- Senses that a door is shut: the strike holds it in while the latch bolt springs out.
- Datum: latch axis and faceplate front, + into the door.
- Slides along the bolt's flat, 5 mm to the inside of the axis. The bolt's hollow stops it at 3.5 mm and carries it along. A ledge in the hollow lies 4.1 mm below the axis at 19 mm and rises at 3 degrees toward the front.
- Barrel: 20.6 mm bore, back wall at 33.7 mm.
- A retractor plate fills the space from 1.3 to 3.3 mm inside the axis.
- Stop plate: its toe spans 16.2 to 18.2 mm. With the plunger out, the toe's underside must be held 6 mm above the axis. With the plunger held in by a door gap of 3 to 5 mm, it must be free to drop at least 1.2 mm.
- Return spring: 4.2 mm outside, 0.35 mm wire, 0.1 N/mm, 44 mm free; 1.5 to 3 N wanted.
- 200,000 a year, 200,000 cycles each.

Nose, ramp, guide block and spring rod come out as one zinc die casting, chromed because it slides at every closing.

The nose is a rod of 3 mm radius with one side cut flat to lie on the bolt. It stands out 11.5 mm.

A ramp beside it holds the toe at 6 mm. Its crest runs from 15 to 19 mm, and in front of that it falls at 25 degrees to 4 mm. In the worst case, a 5 mm gap, the plunger has moved 6.5 mm and the toe can drop 1.5 mm.

A block 4.2 mm wide runs in the barrel, and a rail on the other side keeps the piece from rolling.

The spring sits on a 3 mm rod against the block, 27.2 mm long when fitted, and gives 1.7 N, rising to 2.9 N. The rod ends at 21.2 mm, which leaves 12.5 mm of travel before the wall.

The part in CadQuery (millimetres):

```python
"""Plunger. While it stands out, its ramp holds the stop plate clear of the bolt, and its rail rests on the bolt's ledge.

The origin is on the latch axis, 60 mm behind the faceplate's front. X runs into the door, Y to its outside and Z up."""

from math import cos, radians, sin, tan
import cadquery as cq

BACKSET = 60
CUP_T = 0.8
CORNER = 0.8
BLEND = 0.4
PLAY = 0.1
DRAFT = 1
OPEN_DRAFT = 3
THROW = 12.5
BOLT_FLAT = -5
PLUNGER_R, PLUNGER_Y, PLUNGER_THROW = 3, -6.3, 11.5
BARREL_R = 11.1
BARREL_X = -25.5
BOLT_REAR = -41
GROOVE_Z = -4.1
BLOCK_X, BLOCK_L, BLOCK_W, TAIL_R, RAMP_Y = -56.5, 3, 4.2, 1.5, -8  # the plunger's block, spring rod and ramp
TOE_X = -43.8
TOE_L = 2
LIFTED = 6
DROP = 1.8
CREST_X = -45
PLUNGER_RAMP = 25
RETRACTOR_Y = -3.3
WALL_X = BARREL_X - CUP_T


tip, seat, flat = -BACKSET - PLUNGER_THROW, BLOCK_X + BLOCK_L, BOLT_FLAT - PLAY
low, end = LIFTED - DROP - 2 * PLAY, TOE_X + TOE_L + 0.8
clear, sole = BLOCK_W / 2 + 2 * PLAY, GROOVE_Z + PLAY
depth = RETRACTOR_Y - 4 * PLAY - RAMP_Y

ramp = (
    cq.Workplane("XZ", origin=(0, RAMP_Y, 0))
    .polyline([
        (BLOCK_X, clear), (end, clear), (end, LIFTED), (CREST_X, LIFTED),
        (CREST_X - (LIFTED - low) / tan(radians(PLUNGER_RAMP)), low), (BLOCK_X, low),
    ])
    .close()
    .extrude(-depth)
    .edges("|Y and >X").fillet(BLEND)
    .faces("<X").edges(">Z").fillet(BLEND)
)
rail = (
    cq.Workplane("XZ", origin=(0, RAMP_Y, 0))
    .polyline([
        (BLOCK_X, clear), (BLOCK_X, sole + 1),
        (BOLT_REAR - 14 * cos(radians(OPEN_DRAFT)), sole + 14 * sin(radians(OPEN_DRAFT))),
        (BOLT_REAR, sole), (BOLT_REAR, -clear), (seat, -clear), (seat, clear),
    ])
    .close()
    .extrude(-depth)
    .edges("|Y and >X").fillet(BLEND)
)
tail = (
    cq.Workplane("YZ", origin=(seat, PLUNGER_Y, 0))
    .circle(TAIL_R)
    .extrude(WALL_X - THROW - seat)
    .faces(">X").edges().fillet(BLEND)
)
rod = (
    cq.Workplane("YZ", origin=(tip, PLUNGER_Y, 0))
    .circle(PLUNGER_R)
    .extrude(seat - tip)
    .faces("<X").edges().fillet(CORNER)
    .union(tail)
)
above_flat = (
    cq.Workplane("XZ", origin=((tip + WALL_X) / 2, flat, 0))
    .rect(2 * (WALL_X - tip), 4 * PLUNGER_R)
    .extrude(-2 * PLUNGER_R)
)
block = (  # runs in the barrel
    cq.Workplane("XZ", origin=(BLOCK_X + BLOCK_L / 2, PLUNGER_Y, 0))
    .rect(BLOCK_L, BLOCK_W)
    .extrude(PLUNGER_Y - (CUP_T + 4 * PLAY - BARREL_R), taper=DRAFT)
)

result = rod.cut(above_flat).union(ramp).union(rail).union(block)
```
